A brake caliper hangs under a bracket on our manipulator's elbow, and I need the bracket's top. Two upright steel plates stand 102 apart; positions count from the elbow's axis, along the link and off its centre line. The plates begin at 44, and a cross web between them ends at 209. The caliper floats up and down on two guide sleeves that run in bushes, 16 outside and 10 long, at (123, 33) and (57, -33). The bushes are pressed in. The caliper's lower jaw is held by the screw through the first sleeve and by another at (123, -33). A 5 mm hex key must reach that one from above, so that linings can be changed.

When the brake holds, it pushes sideways with 1.9 kN, at a disc whose middle lies 46 below the part's underside. If the two guides aren't parallel, the caliper sticks. Painted, indoors, 40 a year.

The part ties the two plates together and holds two bushes square, so a piece of bright flat bar is enough. It fills the space between the plates: 102 wide and 165 long, from 44 to 209, so its back end is flush with the web.

The thickness is 10 mm, the bushes' length, so each is held over its whole height. Shared by two guides, 1.9 kN gives 950 N / (16 x 10) = 6 MPa in the bush seats. But the push acts 51 below the bar's middle, and so tips the caliper with 1.9 kN x 51 mm = 97 N m. If the guides take all of that, half each, the seats' edges get another 6 x 48 500 / (16 x 10²) = 182 MPa. That makes 188 MPa, under the 235 at which S235 yields.

S235 welds readily to the plates. Since welding moves the bar, the two 16 mm holes are drilled and reamed afterwards in one jig, which keeps the guides parallel and at the right distance. They sit at opposite corners of the caliper, so that it hangs level.

A plain 12 mm hole at (123, -33) lets the key through to the second jaw screw.

CAD program (build123d, mm):

```python
"""Hook roof, the bracket's top. x runs along the link from the bar's middle, 126.5 from the elbow's axis; z runs up from its underside."""

from collections import namedtuple
from build123d import *

PLATE = 12  # the cross web's thickness
SHIM_T = 1
ELBOW_DISC_R = 110
OUTER_W = 100
HOOK_SCREWS_X = (203, 253)
HOOK_NOSE = 44
CALIPER_BOLT = 33
PAD_INSET = 20
BUSH = (16, 14, 10)
ELBOW_PAD = ELBOW_DISC_R - PAD_INSET
UP = (0, 0, 1)
DOWN = (0, 0, -1)
LOW = (Align.CENTER, Align.CENTER, Align.MIN)
POINT = 0.3  # a drill's point, in diameters
Holes = namedtuple("Holes", "at way d depth pitch thread sink recess blind ream", defaults=(0, 0, 0, None, False, False))


def plain(at, way, d, depth, blind=False):
    return Holes(at, way, d, depth, blind=blind)


def reamed(at, way, d, depth, blind=False):
    return Holes(at, way, d, depth, blind=blind, ream=True)


def on(point, way=UP, across=None):
    """A place whose z axis points that way."""
    return Plane(origin=point, x_dir=across, z_dir=way).location


def drill(*tables):
    """Sinks the holes into the part that is being built."""
    for h in tables:
        with Locations(*[on(p, h.way) for p in h.at]):
            Cylinder(h.d / 2, h.depth, align=LOW, mode=Mode.SUBTRACT)
            if h.thread:
                Cylinder(h.thread[0] / 2, h.thread[1], align=LOW, mode=Mode.SUBTRACT)
            if h.sink:
                Cone(h.sink / 2, h.d / 2, (h.sink - h.d) / 2, align=LOW, mode=Mode.SUBTRACT)
            if h.recess:
                Cylinder(h.recess[0] / 2, h.recess[1], align=LOW, mode=Mode.SUBTRACT)
            if h.blind:
                with Locations((0, 0, h.depth)):
                    Cone(h.d / 2, 0, POINT * h.d, align=LOW, mode=Mode.SUBTRACT)


def bar(x, y, z, *holes):
    """A length of flat bar that stands on z = 0."""
    with BuildPart() as part:
        Box(x, y, z, align=LOW)
        drill(*holes)
    return part.part


SIDE = OUTER_W / 2
HOOK_Y = SIDE + SHIM_T
GUIDED, UNGUIDED = ([(s * CALIPER_BOLT, s * side * CALIPER_BOLT) for s in (1, -1)] for side in (1, -1))  # a hanging caliper is guided at two opposite corners, so that it hangs level
HOOK_ROOF_L = HOOK_SCREWS_X[0] + PLATE / 2 - HOOK_NOSE
HOOK_ROOF_X = HOOK_NOSE + HOOK_ROOF_L / 2
ROOF_BOLTS = [(ELBOW_PAD + x - HOOK_ROOF_X, y, BUSH[2]) for x, y in GUIDED + UNGUIDED]
HOOK_ROOF_HOLES = [reamed(ROOF_BOLTS[:2], DOWN, BUSH[0], BUSH[2]), plain(ROOF_BOLTS[2:3], DOWN, 12, BUSH[2])]

result = bar(HOOK_ROOF_L, 2 * HOOK_Y, BUSH[2], *HOOK_ROOF_HOLES)
```
